Laser light enters a sorter's optics through a fibre whose plug screws onto a small receptacle. The receptacle sits in the end of a threaded stem and stands out by 5 mm, where a knock could bend it. This part surrounds and protects it. z runs along the stem, with zero 5 mm before the stem's end.

- Stem: M10 × 0.75, ending at z = 5. The part must lock on it at any angle.
- Receptacle: from z = 5 to 10, with an M8 × 0.75 thread.
- The plug's nut needs a space 11 in diameter from z = 5 outward.
- An end plate goes on top, held by M2 screws at (−6.8, 6.8) and (6.8, −6.8). Together they should cover the receptacle's full length.
- 120 a year, handled whenever a fibre is changed.

The block is both a nut on the stem and a wall round the receptacle. I mill it from 6061 and paint it: 19 square and 8 thick, with 2 mm corner radii for the fingers.

The lower 5 mm are threaded M10 × 0.75, more than six turns. An M3 set screw from one side, in the middle of that length, locks the block at any angle. There is 4.5 of wall for it.

Above the thread the bore opens to 11 for the plug's nut. The block ends at z = 8, so a 2 mm end plate brings the guard level with the receptacle's end.

The two M2 threads sit on a diagonal, where a square has most metal. About 3 mm remains between each and the nut's space. They are 4 deep.

CAD program (FreeCAD, mm):

```python
"""Fibre block. z runs outward along the stem, from 5 mm before its end; x is up."""

import FreeCAD as App
import Part
from FreeCAD import Vector

PITCH = {2: 0.4}
RUN_ON = 3  # pitches of core hole under a thread
STEM_D = 10
STEM_IN_BLOCK = 5
FIBRE_SIZE = 19
FIBRE_T = 8
FIBRE_CORNER = 2
FIBRE_SCREWS = 6.8
FIBRE_NUT_ROOM = 11
UP = Vector(0, 0, 1)
RIGHT = Vector(1, 0, 0)


def drill(place, out, d, depth):
    """A flat-ended hole, sunk from a face that looks along out."""
    return Part.makeCylinder(d / 2, depth, place, -out)


def tap(place, out, d, depth):
    """A tapped hole, with the core hole that runs on under the thread."""
    pitch = PITCH[d]
    return [
        drill(place, out, d, depth),
        drill(place, out, d - pitch, depth + RUN_ON * pitch),
    ]


block = Part.makeBox(FIBRE_SIZE, FIBRE_SIZE, FIBRE_T, Vector(-FIBRE_SIZE / 2, -FIBRE_SIZE / 2, 0))
upright = [e for e in block.Edges if abs(e.Length - FIBRE_T) < 1e-6]
block = block.makeFillet(FIBRE_CORNER, upright)

holes = [
    drill(Vector(0, 0, FIBRE_T), UP, FIBRE_NUT_ROOM, FIBRE_T - STEM_IN_BLOCK),  # for the nut of the fibre's plug
    drill(Vector(0, 0, STEM_IN_BLOCK), UP, STEM_D, STEM_IN_BLOCK),
]
for x, y in [(-FIBRE_SCREWS, FIBRE_SCREWS), (FIBRE_SCREWS, -FIBRE_SCREWS)]:
    holes += tap(Vector(x, y, FIBRE_T), UP, 2, 4)
holes.append(drill(Vector(FIBRE_SIZE / 2, 0, STEM_IN_BLOCK / 2), RIGHT, 3, (FIBRE_SIZE - STEM_D) / 2 + 0.5))

for hole in holes:
    block = block.cut(hole)

result = block.removeSplitter()
Part.show(result)
```
